This is the first bone of a thumb that is set by hand on a demonstration hand. It swings 12° on a 3.95 mm journal, pressed by a wave washer of 8 mm diameter that keeps it in place. From that axis, with x towards the middle of the hand and y up, it carries the next joint's bush at (-33, -7), a link's bush at (-29, -16) and a stop pin at (7, -9). All three are knurled to 4.02 mm and held by press fit; the first enters from the inner face, the others from the outer. A loose pull rod hangs on an M2 screw at (-9, -8). The journal leaves 3.75 mm for this bone and the washer, which is 0.75 mm high as fitted. When someone pushes the thumb's tip with 10 N, the links load this bone with up to 1800 N mm about that axis. The air is damp or at 50 °C; three a year.

Washer and journal settle the thickness: 3.75 less 0.75 leaves 3 mm. A flat plate of aluminium 5052 then holds every interface. It is laser-cut with pilot holes, reamed and anodised, and the rod's hole is tapped M2 at a centre mark.

The push gives up to 1800 N mm. The plate is about 20 mm deep between its ends, so it sees at most 1800 / (3 × 20²/6) = 9 MPa.

The pivot is reamed to 4 mm to run with 0.05 mm of play, inside a round of 7 mm radius that backs the wave washer. The three press seats are 4 mm as well, each with a 0.3 mm lead-in where its piece enters.

The outline wraps the holes: an 8 mm round behind the next joint, 4 mm at the link's bush and a 6 mm heel that leaves at least 3.5 mm of metal round the stop pin's hole. The lower edge between them is hollow.

The model, in OpenSCAD:

```openscad
// Thumb proximal.

$fn = 96;

PLATE = 3;
LEAD_IN = 0.3;
M2 = 2;
PIVOT_D = 4;
PIVOT = [0, 0];
THUMB_PIP = [-33, -7];
THUMB_ROD = [-9, -8];
THUMB_ROOT = [-29, -16];
THUMB_STOP = [7, -9];
JOINT_R = 7;
LUG_R = 4;
THUMB_HEAD = [-31, -5, 8];
THUMB_BELLY = 90;
THUMB_HEEL = [7, -10, 6];
STOP_D = 4;
THUMB_PROXIMAL_BORES = [
    [PIVOT, PIVOT_D, 0],
    [THUMB_PIP, PIVOT_D, 0],
    [THUMB_ROOT, PIVOT_D, PLATE],
    [THUMB_STOP, STOP_D, PLATE]
];
eps = 0.01;

function round_at(centre, r) = [centre.x, centre.y, r];
function middle(item) = [item.x, item.y];

// The centre of an arc of radius bow that touches two rounds from outside, to the right of the way from first to second.
function bow_centre(first, second, bow) =
    let (
        way = middle(second) - middle(first),
        apart = norm(way),
        ra = bow + first.z,
        rb = bow + second.z,
        angle = atan2(way.y, way.x) - acos((ra * ra + apart * apart - rb * rb) / (2 * ra * apart))
    )
    middle(first) + ra * [cos(angle), sin(angle)];

module disc(item) {
    translate(middle(item)) circle(item.z);
}

module link(first, second) {
    hull() {
        disc(first);
        disc(second);
    }
}

module outline() {
    joint = round_at(PIVOT, JOINT_R);
    lug = round_at(THUMB_ROOT, LUG_R);
    belly = bow_centre(lug, THUMB_HEEL, THUMB_BELLY);

    link(joint, THUMB_HEAD);
    link(THUMB_HEAD, lug);
    link(THUMB_HEEL, joint);
    // The web between the rounds, hollowed by the belly arc
    difference() {
        polygon([middle(joint), middle(THUMB_HEAD), middle(lug), belly, middle(THUMB_HEEL)]);
        translate(belly) circle(THUMB_BELLY, $fn = 720);
    }
}

// Reamed holes through the plate, each with a lead-in on the given side.
module reamed_holes(bores, lead_in = LEAD_IN) {
    for (bore = bores) {
        at = bore[0];
        r = bore[1] / 2;
        side = bore[2];
        translate([at.x, at.y, side])
            rotate([side > 0 ? 180 : 0, 0, 0]) {
                translate([0, 0, -eps])
                    cylinder(h = PLATE + 2 * eps, r = r);
                translate([0, 0, -eps])
                    cylinder(h = lead_in + eps, r1 = r + lead_in + eps, r2 = r);
            }
    }
}

difference() {
    linear_extrude(PLATE) outline();
    reamed_holes(THUMB_PROXIMAL_BORES);
    translate([THUMB_ROD.x, THUMB_ROD.y, -eps])
        cylinder(h = PLATE + 2 * eps, r = M2 / 2);
}
```
